This part joins a spray nozzle to the end of a quadcopter's lance.

The lance is a tube of 316 stainless steel, 12 mm outside with a 1.5 wall. It carries water and detergent at up to 200 bar, and the joint to it is permanent. The nozzle has a G 1/8 male thread, 12 long, and is changed by the crew when it wears. It seals on its face with a bonded seal of 15.9 outside diameter and 2 thick, which needs a flat, square seat.

The jet pushes back along the lance with 67 N. The part sits at the tip of a thin tube 1.9 m long, so keep it light. 100 a year.

The joint is permanent and the tube is 316, so I weld, and I turn the part from 316 too: like metals weld cleanly, and detergent does not attack one beside the other.

A socket, 12.1 in diameter and 8 deep, holds the tube straight for welding, and the tube's end rests on a shoulder. Water goes on through an 8.8 bore, which is also the thread's core, almost as wide as the tube's own 9.

The G 1/8 thread is 12 deep. With the 2 mm seal under the nozzle's head, the nozzle's end cannot reach the bottom before the seal is squeezed.

The seal sets the outside: 15.9 needs a flat face, and 17 with a 0.3 chamfer gives 16.4. That leaves a 3.6 wall round the thread, where 200 bar makes only 20 MPa x (8.5² + 4.87²) / (8.5² - 4.87²) = 40 MPa at the bore, against a yield of about 205. The length is 26, just socket, shoulder and thread, to keep the tip light.

Were the holder round all over, the crew could not hold it with a spanner while they change the nozzle, and the torque would go into the thin tube. So I mill two flats on it, 14 across and 8 long, starting 2 from the shoulder on the nozzle's side; right at the shoulder they would leave only 7 - 6.05 = 0.95 of metal at the socket's corner. They leave 2.1 of wall round the thread, where 200 bar makes 20 MPa x (7² + 4.87²) / (7² - 4.87²) = 58 MPa, still far below yield, and the seal's face whole.

The model, in CadQuery:

```python
"""Nozzle holder."""

import cadquery as cq

LANCE_HOLE = 12.1
HOLDER_D, HOLDER_L, HOLDER_SOCKET, NOZZLE_THREAD, NOZZLE_PITCH, NOZZLE_L = 17, 26, 8, 9.73, 0.907, 12  # G 1/8, ISO 228
HOLDER_FLATS, FLATS_START, FLATS_L = 14, 2, 8  # width across the spanner flats, their distance from the shoulder, and their length


def turned(profile):
    """A solid of revolution about z, from (radius, z) points."""
    return cq.Workplane("XZ").polyline(profile).close().revolve(360, (0, 0, 0), (0, 1, 0))


def holder_profile():
    r, end, core = HOLDER_D / 2, HOLDER_L - HOLDER_SOCKET, round(NOZZLE_THREAD - NOZZLE_PITCH, 1) / 2
    return [(LANCE_HOLE / 2, -HOLDER_SOCKET), (r - 1, -HOLDER_SOCKET), (r, 1 - HOLDER_SOCKET), (r, end - 0.3), (r - 0.3, end),
            (NOZZLE_THREAD / 2, end), (NOZZLE_THREAD / 2, end - NOZZLE_L), (core, end - NOZZLE_L), (core, 0), (LANCE_HOLE / 2, 0)]


# spanner flats
flats = (
    cq.Workplane("XY", origin=(0, 0, FLATS_START))
    .pushPoints([(side * (HOLDER_FLATS + HOLDER_D) / 2, 0) for side in (-1, 1)])
    .rect(HOLDER_D, HOLDER_D)
    .extrude(FLATS_L)
)

holder = turned(holder_profile()).cut(flats)

result = holder
```
